This part holds a powered wheel's fixed axle on a vehicle's hull and must let the axle be drawn out from outside. In mm outward from the hull's face, the wall offers a 50 bore from -1.5 to -7.5 and four M10 nuts on a 72 circle; the axle has a 34.93 tail from -14 to 44, a 43.4 collar with an O-ring from 44 to 50, a 10 wide key standing 3 proud from -6 to 34, and two M8 threads facing down at 20 and 36, while the turning hub surrounds everything beyond 45 with a 53 bore and has its floor at 51. It carries 710 N at 150, a side force of 400 N acting 250 below the axis, and 184 Nm of torque, in mud and water that must not enter the hull; 240 are needed a year.

Torque decides whether aluminium will do. At the tail's 17.5 mm radius, 184 Nm is 10.5 kN. The key bears over 30 mm of straight length and 3 mm of height, which gives about 117 MPa, well under the yield of 6061-T6. So I turn the housing from that bar and broach its keyway.

A 49.95 mm spigot centres it in the wall. The flange is 92 mm across and 10 mm thick. A rebate at its edge takes an O-ring outside the four screws, so water can't reach their holes through the joint.

The barrel is 52 mm across and ends at 50 mm. That leaves the turning hub 0.5 mm of gap around it and 1 mm at its end. Inside, a 35 mm bore guides the tail, and a 43.5 mm step closes on the axle's O-ring.

Two spot faces below seat the M8 screws, which draw the axle against its bore. Removing them frees it.

The holes of all six screws lead from the wet side into the hull, and the two O-rings don't guard them under the heads. So each head needs a bonded seal beneath it: 10.7 x 16 x 1.5 mm for the M10 and 8.7 x 14 x 1 mm for the M8, which the 15 mm spot faces have room for.

CAD program (OpenSCAD, mm):

```openscad
// Axle housing. z counts outward from the hull's face, and -y is down on the vehicle.

$fn = 192;
eps = 0.01;

HOUSING_END = 50;
HOUSING_FLANGE = 10;
HOUSING_SPIGOT = 14;
HOUSING_PCD = 72;
HOUSING_D = 52;
HOUSING_REBATE = [86, 1.6];  // for an O-ring 86 x 2, outside the screws
COLLAR_BORE = 43.5;
COLLAR_START = 44;
// two M8 from below draw the axle against its bore; their spot faces
AXLE_SCREW_Z = [20, 36];
AXLE_SCREW_SEAT = [15, 24.5];
TAIL_KEY = [10, 8, 40, 5];
TAIL_D = 34.93;
// corners as [diameter, z] or [diameter, z, chamfer]
HOUSING = [
    [35, -HOUSING_SPIGOT, 0.5],
    [49.95, -HOUSING_SPIGOT, 1],
    [49.95, 0],
    [HOUSING_REBATE[0], 0, 0.3],
    HOUSING_REBATE,
    [92, HOUSING_REBATE[1], 0.3],
    [92, HOUSING_FLANGE, 1],
    [HOUSING_D, HOUSING_FLANGE, 1],
    [HOUSING_D, HOUSING_END, 1],
    [COLLAR_BORE, HOUSING_END, 1],
    [COLLAR_BORE, COLLAR_START],
    [35, COLLAR_START, 0.5]
];
CLEAR = [[3, 3.4], [4, 4.5], [5, 5.5], [6, 6.6], [8, 9], [10, 11]];

function toward(from, to, distance) = from + distance * (to - from) / norm(to - from);

// A half section as plain [radius, z] corners.
function chamfered(section) =
    let (n = len(section), spots = [for (p = section) [p[0] / 2, p[1]]])
    [for (k = [0 : n - 1])
        each len(section[k]) > 2
            ? [for (m = [k + n - 1, k + 1]) toward(spots[k], spots[m % n], section[k][2])]
            : [spots[k]]];

function keyway_floor(key, shaft) = shaft / 2 + key[1] - key[3] + 0.3;

module keyway() {
    depth = keyway_floor(TAIL_KEY, TAIL_D);
    translate([-depth, -TAIL_KEY[0] / 2, -2 * HOUSING_END])
        cube([depth, TAIL_KEY[0], 4 * HOUSING_END]);
}

module housing_screws() {
    for (k = [0 : 3])
        rotate([0, 0, 45 + k * 90])
            translate([HOUSING_PCD / 2, 0, -eps])
                cylinder(d = lookup(10, CLEAR), h = HOUSING_FLANGE + 2 * eps);
}

module axle_screws() {
    spot_d = AXLE_SCREW_SEAT[0];
    spot_r = AXLE_SCREW_SEAT[1];
    for (z = AXLE_SCREW_Z)
        translate([0, -HOUSING_D / 2 - eps, z])
            rotate([-90, 0, 0]) {
                cylinder(d = spot_d, h = HOUSING_D / 2 - spot_r + eps);
                cylinder(d = lookup(8, CLEAR), h = HOUSING_D / 2 - 10 + eps);
            }
}

module housing() {
    difference() {
        rotate_extrude() polygon(chamfered(HOUSING));
        keyway();
        housing_screws();
        axle_screws();
    }
}

housing();
```
